- 160,000 a year: eight short arms steer the driving links of each walking toy.
- Datum: the frame pivot's axis. The second axis is 18 mm away.
- At the frame: a pin with a 5.8 mm journal, 3.9 mm long between boss and collar.
- At the link: a stud about 3.8 mm round, with two ears 5.6 mm across and 1.6 mm wide, in line with the link. Link face and ears are 3.85 mm apart.
- The link stands 44 to 82° to the arm throughout the step.
- It swings about 35° at up to 100 cycles a minute, unlubricated.
- Load: up to about 85 N along the arm if the leg jams; knocks and falls.
- It must fit both left-hand and right-hand legs.

The pull of 85 N sets the section, and the two spaces set the hub thickness.

- **Hubs:** 3.6 mm thick. That leaves 0.3 mm of end play at the pin and 0.25 mm at the stud, and gives the eyes a long bearing.
- **Pin eye:** 6.0 mm on the 5.8 mm journal, with 1.8 mm of wall.
- **Stud eye:** 4.0 mm, with keyways along the arm. The link's ears pass only when link and arm are in line. The step keeps them at least 44° apart, so the joint cannot open.
- **Bar:** 5.8 × 1.8 mm. 85 / 10.4 = 8 MPa, far below what polycarbonate bears; the rest is reserve for falls.
- **Symmetry:** both faces are alike, so one piece serves either hand.
- **Making:** injection moulded and parted in the middle plane. All holes lie along the mould's opening direction.

The part in CadQuery (millimetres):

```python
"""Lower rocker."""

import cadquery as cq

DRAFT = 1
LEAD_IN = 0.3
LOWER_ROCKER_L = 18
LINK_T = 1.8
LEG_HUB_T = 3.6
EYE_D, HUB_D = 4, 8.2
KEYWAY_R, KEYWAY_W = 3, 2
BIG_EYE_D, BIG_HUB_D = 6, 9.6
LOWER_ROCKER_W = 5.8


# The keyways of a bayonet eye, along x
keyways = (
    cq.Workplane("XY")
    .circle(KEYWAY_R)
    .extrude(LEG_HUB_T / 2, both=True)
    .intersect(cq.Workplane("XY").box(2 * KEYWAY_R + 1, KEYWAY_W, LEG_HUB_T))
    .translate((LOWER_ROCKER_L, 0, 0))
)

link = (
    cq.Workplane("XY")
    .rect(LOWER_ROCKER_L, LOWER_ROCKER_W, centered=(False, True))
    .extrude(LINK_T / 2, both=True, taper=DRAFT)
)
hubs = (
    cq.Workplane("XY")
    .circle(BIG_HUB_D / 2)
    .moveTo(LOWER_ROCKER_L, 0)
    .circle(HUB_D / 2)
    .extrude(LEG_HUB_T / 2, both=True, taper=DRAFT)
)

rocker = (
    link.union(hubs)
    .faces(">Z")
    .workplane(origin=(0, 0, 0))
    .hole(BIG_EYE_D)
    .pushPoints([(LOWER_ROCKER_L, 0)])
    .hole(EYE_D)
    # lead-ins of both eyes, on both faces
    .edges("%CIRCLE")
    .filter(lambda e: e.radius() < BIG_EYE_D / 2 + LEAD_IN)
    .chamfer(LEAD_IN)
    .cut(keyways)
)

result = rocker
```
